This piece carries an erhu's sound box on the player's thigh and anchors both strings. Heights are from its lowest point, distances from its front end.

- Box: six-sided, one flat down, axis 61 mm up. Its underside is 44 mm from the axis over the first 18 mm, at most 41 mm from 50 to 120 mm, and 38 mm from 120 to 129 mm. It must touch as little as possible, so that the leg doesn't damp it.
- Neck tenon: 11 mm across by 18 mm lengthwise, its corners cut back 2 mm across and 1.7 mm lengthwise by the neck's oval, centred at 36.5 mm, ending 10 mm up, with a 2.5 mm pilot in its end. The base must not swivel on it.
- Two strings, 72 N and 46 N, with loops for 2 to 2.5 mm shanks. They rise in front of the box, 5 mm apart.
- A steel weight, 40 × 62 × 10 mm, to be housed behind the tenon.
- Nothing may snag clothing.
- 3,000 a year.

Dense rosewood suits the small bearing faces. It is routed underside first, then the cradle, so the pockets have round corners for the cutter: 3.5 mm, and 1.5 mm in the mortise.

The cradle clears the box's front by 1.5 mm. Only two lands, 34 mm wide, touch: one 6 to 16 mm from the front, the other at 120 to 126 mm. A countersunk screw into the tenon sits between them and draws both tight. The mortise takes 5.5 mm of tenon, which stops swivelling, and leaves 0.5 mm below it so that the lands close first.

The loops hook on two small screws in a 4 mm deep recess, with their heads inside the sole. Notches 1.5 mm wide lead the strings round a 5 mm radius at the nose, which avoids a sharp kink. The weight sinks 6.5 mm into a pocket with 1.5 mm of glue play at each side. The lower long edges are rounded to 18 mm for the thigh.

The part in CadQuery (millimetres):

```python
"""Base. Bears on the box with its two lands only; the screw between them draws both tight."""

import math

import cadquery as cq

BOX_Z = 61
FRONT_R = 43.5
SKIN = 0.5
COLLAR_Y, COLLAR_R = 120, 38
BORE_R = 31
TENON = (11, 18)
TENON_LENGTH = 20
TIGHT = 0.04  # the tenon is this much larger than the mortise, each way
MORTISE_CORNER, TENON_GAP = 1.5, 0.5  # the gap under the tenon lets the screw draw the base tight
NECK_Y, FOOT_Z = 36.5, BOX_Z - BORE_R - TENON_LENGTH
BASE_WIDTH, BASE_LENGTH, BASE_HEIGHT, BILGE, NOSE = 76, 126, 32, 18, 3
SOLE = [(0, 1), (14, 0), (36, 2.5), (58, 4.5), (80, 2), (100, 0), (BASE_LENGTH, 6)]  # y, z of the wavy underside
CRADLE_R = FRONT_R + SKIN + 1.5
FLOOR_Z = BOX_Z - CRADLE_R
LAND_WIDTH = 34
LANDS = [(6, 16, FRONT_R + SKIN), (COLLAR_Y, BASE_LENGTH, COLLAR_R)]  # from y, to y, r of the flat that lies on it
BALLAST_POCKET = (43, 65)
BALLAST_Y = 84
BALLAST_SUNK = 6.5
CORNER = 3.5  # of routed pockets
SCREW_D = 3.5
SCREW_Z = 3.5
SCREW_HOLE = 4
SCREW_SINK = 10
ANCHOR_X = 5.5
ANCHOR_Y = 17
RECESS, RECESS_Z, NOTCH_WIDTH, NOTCH_Z, NOTCH_R = (22, 14), 4, 1.5, 3, 5  # room for the anchors and strings
ANCHOR_PILOT = 1.55
ANCHOR_PILOT_DEPTH = 9
STRING_GAP = 5


def rounded_rect(width, length, corner):
    return cq.Sketch().rect(width, length).vertices().fillet(corner)


def mortise():
    return rounded_rect(TENON[0] - TIGHT, TENON[1] - TIGHT, MORTISE_CORNER)


def base_blank():
    """The outside of the base."""
    sections = [
        cq.Workplane("XZ", origin=(0, y, 0))
        .moveTo(-BASE_WIDTH / 2, BASE_HEIGHT)
        .lineTo(-BASE_WIDTH / 2, z + BILGE)
        .tangentArcPoint((BILGE, -BILGE))
        .lineTo(BASE_WIDTH / 2 - BILGE, z)
        .tangentArcPoint((BILGE, BILGE))
        .lineTo(BASE_WIDTH / 2, BASE_HEIGHT)
        .close()
        .val()
        for y, z in SOLE
    ]
    blank = cq.Workplane(obj=cq.Solid.makeLoft(sections))
    return blank.faces("|Y").edges("not >Z").fillet(NOSE)


cradle = (
    cq.Workplane("XZ", origin=(0, 0, BOX_Z))
    .polygon(6, 2 * CRADLE_R / math.cos(math.pi / 6))
    .extrude(-BASE_LENGTH)
)
base = base_blank().cut(cradle)

for start, end, r in LANDS:
    land = cq.Workplane(origin=(0, (start + end) / 2, FLOOR_Z)).box(
        LAND_WIDTH, end - start, CRADLE_R - r, centered=(True, True, False)
    )
    base = base.union(land)

# the tenon's end keeps the base from turning
base = base.cut(
    cq.Workplane(origin=(0, NECK_Y, FOOT_Z - TENON_GAP)).placeSketch(mortise()).extrude(TENON_LENGTH)
)
base = base.cut(
    cq.Workplane(origin=(0, BALLAST_Y, FLOOR_Z))
    .placeSketch(rounded_rect(*BALLAST_POCKET, CORNER))
    .extrude(-BALLAST_SUNK)
)
base = base.cut(
    cq.Workplane(origin=(0, ANCHOR_Y, 0)).placeSketch(rounded_rect(*RECESS, CORNER)).extrude(RECESS_Z)
)

for side in (-1, 1):  # notches, rounded at the nose
    notch = (
        cq.Workplane("YZ", origin=(side * STRING_GAP / 2, 0, 0))
        .lineTo(ANCHOR_Y, 0)
        .lineTo(ANCHOR_Y, NOTCH_Z)
        .lineTo(NOTCH_R, NOTCH_Z)
        .tangentArcPoint((0, NOTCH_Z + NOTCH_R), relative=False)
        .close()
        .extrude(NOTCH_WIDTH / 2, both=True)
    )
    base = base.cut(notch)

# countersunk from below
screw = (
    cq.Workplane("XZ", origin=(0, NECK_Y, SCREW_Z + SCREW_D - SCREW_SINK / 2))
    .polyline(
        [
            (0, -SCREW_SINK),
            (SCREW_SINK / 2, -SCREW_SINK),
            (SCREW_SINK / 2, 0),
            (SCREW_HOLE / 2, (SCREW_SINK - SCREW_HOLE) / 2),
            (SCREW_HOLE / 2, BASE_HEIGHT),
            (0, BASE_HEIGHT),
        ]
    )
    .close()
    .revolve(360, (0, 0, 0), (0, 1, 0))
)
base = base.cut(screw)

pilots = (
    cq.Workplane(origin=(0, ANCHOR_Y, RECESS_Z))
    .pushPoints([(-ANCHOR_X, 0), (ANCHOR_X, 0)])
    .circle(ANCHOR_PILOT / 2)
    .extrude(ANCHOR_PILOT_DEPTH)
)
base = base.cut(pilots)

result = base
```
